Short strut wanted for a hand pruner. It pushes the blade's tang with up to 2.9 kN in compression.

Datum: the strut's lower pin, 4.95 mm thick, in the lever. The upper pin, 3.5 mm, lies 21 mm away and runs through a window in the tang, which is 3 mm thick and must pass between the strut's sides. Keep the sides close to the tang, since that pin is at its limit in bending.

Round the lower pin, inside the strut, sits a spring coil 9.6 mm outside and 5.6 mm long. Its hooked end needs something to push on, 8 to 13 mm towards the upper pin. The lever's pocket is 11.4 mm wide at the lower pin. The strut turns 39° in it and must meet a stop at each end.

Greased once, then rain and dirt. We use 100,000 a year.

Two sides joined by a web can be folded from one strip, which is cheaper than two plates and a spacer. The strip is 1.5 mm S355 in cold-forming grade, because the inside radius is only 1.2 mm. After folding it is case hardened for the pins, then nickel plated.

The sides taper by 4° each. At the lower pin they stand 6.8 mm apart, for the coil; at the nose 3.3 mm, just clear of the tang. That keeps the upper pin's bending short.

The web is whole only from 8 to 13.5 mm, where the spring hooks on. Beyond that it is slotted 3.3 mm wide for the tang. The web and the heel behind the lower pin are the two stop faces.

The holes are 5.1 and 3.6 mm, and lie 21.1 mm apart, so the pins' play costs no travel under thrust. At the upper pin each side bears 1450 / (1.5 x 3.5) = 276 MPa.

CAD program (CadQuery, mm):

```python
"""Link. A tapered channel whose web is slotted for the tang."""

from math import cos, radians, sin, tan
import cadquery as cq

LINK_D = 5
PAWL_D = 3.6
LINK_EYE_D = 5.1
PLAY, LOOSE_PLAY = 0.05, 0.1  # come off the lower pin, and off the upper pin
JAW_W = 12.5
BLADE_T = 3
LINK_LENGTH, LINK_ANGLE = 21, 42.5  # from the lower pin to the upper pin
FOLD_ANGLE, FOLD_Y = 45, -7
LINK_T, LINK_BEND_R = 1.5, 1.2
LINK_GAP, LINK_TAPER = BLADE_T + 0.3, 4  # the sides close in from the spring to the tang
LINK_HEEL, LINK_TOE, LINK_NOSE, LINK_FOOT_Y, WEB_START, WEB_END = -7, 7, 25, -4.4, 8, 13.5
LINK_OUTLINE = [(LINK_NOSE, FOLD_Y, 0), (LINK_NOSE, 3.4, 3), (16, 1.2, 20), (0, 4.6, 5), (LINK_HEEL, 4, 3.5),
                (LINK_HEEL, LINK_FOOT_Y, 0), (LINK_TOE, LINK_FOOT_Y, 1), (WEB_START, FOLD_Y, 0)]
LINK_HOLES = [((reach * cos(radians(LINK_ANGLE - FOLD_ANGLE)), reach * sin(radians(LINK_ANGLE - FOLD_ANGLE))), d)
              for reach, d in (((LINK_D - PLAY - LINK_EYE_D) / 2, LINK_EYE_D), (LINK_LENGTH + LOOSE_PLAY / 2, PAWL_D))]


def slope(angle):
    return tan(radians(angle))


def round_corners(body, corners):
    for x, y, radius in corners:
        if radius:
            body = body.edges(cq.selectors.NearestToPointSelector((x, y, 0))).fillet(radius)
    return body


def link_side(x):
    """How far the outer face of a side stands from the middle plane."""
    return LINK_GAP / 2 + LINK_T + (LINK_NOSE - x) * slope(LINK_TAPER)


def link_bar(inset):
    """A tapered bar with the channel's outer form, or that much inside it."""
    ends = [(x, link_side(x) - inset) for x in (LINK_HEEL - 5, LINK_NOSE + 5)]
    return (
        cq.Workplane("XZ", origin=(0, FOLD_Y + inset, 0))
        .polyline(ends + [(x, -z) for x, z in reversed(ends)])
        .close()
        .extrude(-LINK_LENGTH)
        .faces("<Y")
        .edges("not |Z")
        .fillet(LINK_BEND_R + LINK_T - inset)
    )


blank = (
    cq.Workplane("XY", origin=(0, 0, -JAW_W))
    .polyline([(x, y) for x, y, _ in LINK_OUTLINE])
    .close()
    .extrude(2 * JAW_W)
)
slot = cq.Workplane("XY", origin=(WEB_END, FOLD_Y, 0)).box(
    LINK_LENGTH, 4 * LINK_T, LINK_GAP, centered=(False, True, True)
)

link = round_corners(blank, LINK_OUTLINE).intersect(link_bar(0)).cut(link_bar(LINK_T)).cut(slot)
for at, d in LINK_HOLES:
    link = link.copyWorkplane(cq.Workplane("XY", origin=(0, 0, JAW_W))).pushPoints([at]).hole(d)

result = link
```
